- Clamps the inner rings of two preloaded 71807 bearings against the head of a turning sleeve.
- Datum: the lower bearing's lower face, on the sleeve's axis.
- The inner rings measure 35 mm inside and about 38.8 mm outside. The outer rings must not be touched.
- Below the datum the sleeve has an M24 x 1 outside thread, from 0.8 to 5 mm down, where the sleeve ends.
- The fixed block round it has a 43 mm bore and ends 4.3 mm below the datum.
- It can be reached only from below, along the axis; a shaft passes through the middle.
- The sleeve turns both ways with up to 1.2 N m.
- Dry, inside a machine head. Yearly need: 300.

The ring must press on a band under 2 mm wide and be tightened from one end. C45 steel suits a fine thread that holds preload; it is turned and threaded in one chucking, so that thread and clamping face are square to each other.

The outside is 38.5 mm. That bears on the inner ring from 35 mm outward, 1.75 mm wide, and stays inside its 38.8 mm edge. It also leaves 2.25 mm all round in the block's bore.

At 5 mm thick the ring ends level with the sleeve and uses all of its thread, about 3.5 full turns.

Friction alone can't be trusted to keep the ring from backing off while the sleeve turns to and fro, and the preload would go with it. So both threads are degreased and the ring is put on with medium threadlocker. It goes into the ring's thread, where the sleeve pushes any excess down, away from the bearings; a pin spanner can still undo it.

A hexagon or side slots couldn't be reached in the bore, so two 3.1 mm holes, 31 mm apart, take a pin spanner from below. They leave about 2 mm of metal to the thread and to the rim. Blackening gives light rust protection without building up on the thread.

CAD program (CadQuery, mm):

```python
"""Spline lock ring: origin on its lower face, 5 mm below the brief's datum; its upper face clamps the inner rings."""

import cadquery as cq

SLEEVE_THREAD = 24
LOCK_RING_D = 38.5
LOCK_RING_T = 5

result = (
    cq.Workplane("XY")
    .circle(LOCK_RING_D / 2)
    .circle(SLEEVE_THREAD / 2)  # M24 x 1, degreased and fitted with medium threadlocker
    .extrude(LOCK_RING_T)
    .pushPoints([(-31 / 2, 0), (31 / 2, 0)])
    .circle(3.1 / 2)  # for a pin spanner
    .cutThruAll()
)
```
